Two chain wheels at the top of a stacker's moving mast turn the lift chains over. Design the wheel; its mid-plane is the chain's.

- Leaf chain 12 mm deep and up to 20 mm wide. Its two runs hang 90 mm apart, centre to centre.
- With a full load each run pulls 8.5 kN, so the wheel carries 17 kN, at about 13 rpm.
- It turns on a double-row ball bearing, 25 x 62 x 25.4 mm, centred on the chain. The inner ring stands still.
- A lug stands 22 mm outboard of the mid-plane. Inboard, a neighbouring hub of 42 mm diameter ends 12.9 mm from it.
- A fixed keeper passes 53 mm from the axis.
- 300 a year.

The runs fix the tread: 90 mm less the chain's 12 gives 78 mm diameter. It is 21 mm wide, so the chain has a little side play between flanges of 100 mm diameter. These pass the keeper at 3 mm.

The load always points down while the wheel turns, so the outer ring would creep in a loose seat. I bore the seat to N7, and hold the bearing between a 2.3 mm shoulder and a circlip. The shoulder's bore is 56 mm and clears the neighbouring hub.

The flange on the circlip side is 9 mm thick and the other 4.5 mm. The groove thus lies under the thick flange, while the tread keeps 8 mm of steel over the bearing. The outer face ends 2.5 mm from the lug.

The wheel is turned from C45 bar, with seat, groove and tread in one chucking so that they run true.

The part in build123d (millimetres):

```python
"""Sheave."""

import math
from build123d import *

X, Y, Z = Vector(1, 0, 0), Vector(0, 1, 0), Vector(0, 0, 1)
CUT = Mode.SUBTRACT
SEAT_N7 = 0.025
CHAIN_R = 45
CHAIN_D = 12
SHEAVE_D = 100
CHAIN_TREAD = 21
SHEAVE_BEARING, SHEAVE_FACES, SHEAVE_GROOVE = (25, 62, 25.4), (-15, 19.5), (65, 2.15)  # 3305, and the groove for its DIN 472 62 circlip


def at_x(x):
    """Sketch plane across x, with coordinates (y, z)."""
    return Plane.YZ.offset(x)


def at_y(y):
    """Sketch plane across y, with coordinates (x, z)."""
    return Plane.XZ.offset(-y)


def at_z(z):
    return Plane.XY.offset(z)


def boss(axis, spots, d, a, b, mode=Mode.ADD):
    """Round bosses along X, Y or Z, from a to b."""
    with BuildSketch(at_x(a) if axis == X else at_y(a) if axis == Y else at_z(a)) as rounds:
        with Locations(*spots):
            Circle(d / 2)
    extrude(rounds.sketch, abs(b - a), dir=axis * math.copysign(1, b - a), mode=mode)


def bore(axis, spots, d, a, b):
    boss(axis, spots, d, a, b, CUT)


def turned(*profile, place=Location(), mode=Mode.ADD):
    """Revolves corners (diameter, z) or (diameter, z, chamfer) about the z axis of place."""
    with BuildSketch(Plane.XZ) as half:
        Polygon(*[(d / 2, z) for d, z, *_ in profile], align=None)
        for d, z, *edge in profile:
            if edge:
                chamfer(half.vertices().sort_by_distance((d / 2, z, 0))[0], edge[0])
    revolve(place * half.sketch, Axis(place), mode=mode)


tread, half, seat_d, side, (inner, outer) = 2 * CHAIN_R - CHAIN_D, CHAIN_TREAD / 2, SHEAVE_BEARING[1] - SEAT_N7, SHEAVE_BEARING[2] / 2, SHEAVE_FACES
with BuildPart() as sheave:
    turned((56, inner), (SHEAVE_D, inner, 1), (SHEAVE_D, -half), (tread, -half), (tread, half), (SHEAVE_D, half), (SHEAVE_D, outer, 1), (seat_d, outer, 0.8), (seat_d, -side), (56, -side))
    bore(Z, [(0, 0)], SHEAVE_GROOVE[0], side, side + SHEAVE_GROOVE[1])

result = sheave.part
```
